Under the middle of a media cabinet's floor, a prop must fill the 146 mm between the room's floor and a fixed pad, where an M8 nut opens downward on the prop's axis. At its foot goes a bought leveller with an M8 stem 25 mm long and 9 mm of hexagon and sole below the wood, running in a T-nut with a 30 × 2 mm flange, a 10 mm barrel and two 3 × 25 mm screws 22 mm apart. The owner fits the prop by hand; if the leveller is wound out too far, the prop may take the whole loaded cabinet, 1,800 N. We need 2,000 a year.

The leveller takes 9 of the 146 mm, so the leg is 137 mm long. It is sawn from ash, 40 mm square, which leaves wood all round the 31 mm seat for the nut's flange.

The seat is 2 mm deep, so the flange lies flush and the leveller's hexagon can come right up to the leg. Load pushes the flange against the wood: 1,800 N over π/4 × (30² − 10²) = 628 mm² is 2.9 MPa, far below what ash takes along its grain. The 10 mm bore is 28 mm deep, 3 mm more than the stem. The flange screws lie on the diagonal.

The top has a 5.5 mm pilot hole, 48 mm deep, for the 45 mm wood thread of an M8 hanger bolt. Its other end turns into the pad by hand. All edges are rounded to 2 mm for the grip and the paint.

CAD program (CadQuery, mm):

```python
"""Support leg."""

import cadquery as cq

HANGER_L = 45
HANGER_PILOT = 5.5
BARREL_D = 10
FLANGE_SEAT = 31
FLANGE_T = 2
FLANGE_PITCH = 22
FOOT_STEM = 25
BACKING_L = 25
BACKING_PILOT = 2.1
LEG_L = 137
LEG_R = 2
SUPPORT = 40

FOOT = cq.Workplane("XY")
TOP = cq.Workplane("XY", origin=(0, 0, LEG_L))


def post(side):
    return (
        cq.Workplane("XY")
        .box(side, side, LEG_L, centered=(True, True, False))
        .edges()
        .fillet(LEG_R)
        # for the leveller and its nut, whose flange is let in
        .copyWorkplane(FOOT)
        .circle(BARREL_D / 2)
        .cutBlind(FOOT_STEM + 3)
        .copyWorkplane(FOOT)
        .circle(FLANGE_SEAT / 2)
        .cutBlind(FLANGE_T)
        .copyWorkplane(FOOT)
        .polarArray(FLANGE_PITCH / 2, 45, 360, 2)
        .circle(BACKING_PILOT / 2)
        .cutBlind(BACKING_L + 1)
    )


leg = post(SUPPORT).copyWorkplane(TOP).hole(HANGER_PILOT, HANGER_L + 3)

result = leg
```
